After winding, each slot of a 480 V servo stator must be closed toward the rotor, and the two coils in it, which belong to different phases, kept apart. The slot's film liner is 93.9 mm long. Its inner face lies 25.25 mm from the motor's axis, is about 7.6 mm wide there, and has an opening 2.4 mm wide in the middle. The gap between the coils is 2.6 mm at its narrowest, and moulded tongues at the slot's outer end leave room up to radius 35.0. Just beyond the liner, at each end, the wedge also passes moulded cheeks that hold the coils: they stand 2.7 mm apart, and 3 mm to either side of the slot's middle their undersides lie 26.2 mm from the axis. The wedge goes in from one end, past finished coils, and is then varnished in. The shop needs 120,000 a year.

A T section does both jobs with one part: the strip shuts the slot and the fin parts the phases. Two separate strips would double 120,000 insertions. It is moulded in PA6-GF30 V0, gated at one end so that the glass fibres lie lengthwise and stiffen it for pushing.

The strip is 6 mm wide and 0.8 mm thick. It covers the 2.4 mm opening with 1.8 mm to spare on each side, lying on the liner's lips. Its edges pass under the cheeks with only 0.17 mm to spare, so it can't be made 1 mm thick. The fin is 1 mm thick at its root, well inside the 2.6 mm gap, and ends at radius 34.9, just short of the tongues.

At 99.9 mm the wedge stands 3 mm beyond the liner at each end, so the coils stay parted where they leave the slot. The fin's ends slope by 1 mm to lead it in between the wires.

The part in build123d (millimetres):

```python
"""Slot wedge. A T section along y: the strip that shuts the slot lies on z = 0, which is 25.25 from the motor's axis, and the fin rises outward between the coils."""

import math
from build123d import *

SHEET_T, SHEETS = 0.35, 254  # laminations; one more or less is taken until the pack is within 0.2 of this length
STACK_L = SHEETS * SHEET_T
SLOT_ROOF = 25
LINER_T = 0.25
LINER_OUT = 2.5
LINER_L = STACK_L + 2 * LINER_OUT
WEDGE_AT, WEDGE_W, WEDGE_T, WEDGE_OUT = SLOT_ROOF + LINER_T, 6, 0.8, 3  # shuts a slot over the liner's lips: 3.9 of creepage from coil to tooth
FIN_T, FIN_TO = 1, 34.9  # the wedge's fin parts the two phases in a slot
WEDGE_L = LINER_L + 2 * WEDGE_OUT


def lean(height, angle):
    """How far a drafted wall moves over that height."""
    return height * math.tan(math.radians(angle))


def rounded(corners):
    """An outline through (x, y) or (x, y, radius)."""
    with BuildSketch() as outline:
        Polygon(*[c[:2] for c in corners], align=None)
        for x, y, radius in [c for c in corners if len(c) == 3]:
            fillet(outline.vertices().sort_by_distance((x, y, 0))[0], radius)
    face = outline.face()
    return face if face.normal_at().Z > 0 else -face


def half_section(corners):
    """A section through (x, z) or (x, z, radius), to be extruded along y."""
    return Plane.XZ * rounded(corners)


tip = FIN_TO - WEDGE_AT
side = [(WEDGE_W / 2, 0), (WEDGE_W / 2 - lean(WEDGE_T, 3), WEDGE_T), (FIN_T / 2, WEDGE_T, 0.3), (FIN_T / 2 - lean(tip, 0.6), tip)]
with BuildPart() as wedge:
    extrude(half_section(side + [(-x, *rest) for x, *rest in side[::-1]]), WEDGE_L / 2, both=True)
    # the fin's ends slope, and lead it in between the coils
    extrude(Plane.YZ * rounded([(-WEDGE_L / 2, 0), (WEDGE_L / 2, 0), (WEDGE_L / 2 - 1, tip), (1 - WEDGE_L / 2, tip)]), WEDGE_W, both=True, mode=Mode.INTERSECT)

result = wedge.part
```
